A steel tray, 608 mm long and 22 mm deep, slides lengthwise in the base of a dog crate. This member carries it and stops it at the far end.

- Five stand side by side in each crate; 250,000 a year.
- Datum: the crate's middle, at the height of the member's axis.
- It rests on 4 mm cross wires at ±73, ±219 and ±298.5 mm.
- At the far end a 4 mm hinge rail crosses at 308.3 mm, 33.6 mm up. It needs support there.
- The tray comes out at the near end, where nothing may stand in its way.
- The tray's rim, at its widest, is 21.3 mm up. Pushed home, it stops at 302.6 mm.
- Load: 30 N from the dog at mid-span, and a 50 N hand push on the stop.
- Urine and washing.

A wire laid lengthwise gives the tray a smooth track, with no crossing to catch on. Turning its far end up adds the stop and a post for the hinge rail without another piece.

The upturn's axis is at 304.6 mm, so its face meets the tray at 302.6 mm and its back lies against the hinge rail, where it is welded. It ends 35.1 mm up, just past the rail's axis. The near end stays straight and stops 1.5 mm past the last cross wire's axis.

Steel wire of 4 mm carries 30 N over a 146 mm span at 30 x 146 / 4 = 1,100 N·mm, or 175 MPa. The hand push gives about 60 MPa in the upturn, which is held at both ends.

The single bend has a 4 mm centre-line radius, made on a wire bender. The runner is zinc plated with the finished base.

The part in FreeCAD (millimetres):

```python
"""Runner. The tray slides on it and stops against its turned-up end"""

import math

import FreeCAD as App
import Part
from FreeCAD import Vector

FRAME = 4
SINK = 0.3
HEAVY = FRAME - SINK  # frame wire across frame wire
TIP, CHAMFER = 1.5, 0.3  # a wire runs this far past its last weld, and its end is chamfered
BEND = 4
PLAY = 0.3
LENGTH = 587
END_OUT = 10.5
END_Y = LENGTH / 2 + END_OUT
HINGE_Y, HINGE_Z = END_Y + FRAME + PLAY, 43
FLOOR_Z = FRAME / 2 + HEAVY
SLOT_Y = 298.5
RUNNER_Z = FLOOR_Z + HEAVY
BACK_STOP_Y = HINGE_Y - HEAVY


def wire(d, path, end_chamfer=CHAMFER):
    """Round wire swept along a centre line."""
    first = path.Edges[0]
    start = first.valueAt(first.FirstParameter)
    tangent = first.tangentAt(first.FirstParameter)
    profile = Part.Wire(Part.Circle(start, tangent, d / 2).toShape())
    piece = path.makePipeShell([profile], True, False)
    if end_chamfer:
        ends = [f for f in piece.Faces if isinstance(f.Surface, Part.Plane)]
        piece = piece.makeChamfer(end_chamfer, [e for f in ends for e in f.Edges])
    return piece


bend_start = Vector(0, BACK_STOP_Y - BEND, 0)
bend_middle = Vector(
    0,
    BACK_STOP_Y - BEND + BEND * math.sin(math.pi / 4),
    BEND - BEND * math.cos(math.pi / 4),
)
bend_end = Vector(0, BACK_STOP_Y, BEND)

path = Part.Wire([
    Part.LineSegment(Vector(0, -SLOT_Y - TIP, 0), bend_start).toShape(),
    Part.Arc(bend_start, bend_middle, bend_end).toShape(),
    Part.LineSegment(bend_end, Vector(0, BACK_STOP_Y, HINGE_Z + TIP - RUNNER_Z)).toShape(),
])

result = wire(FRAME, path)
Part.show(result)
```
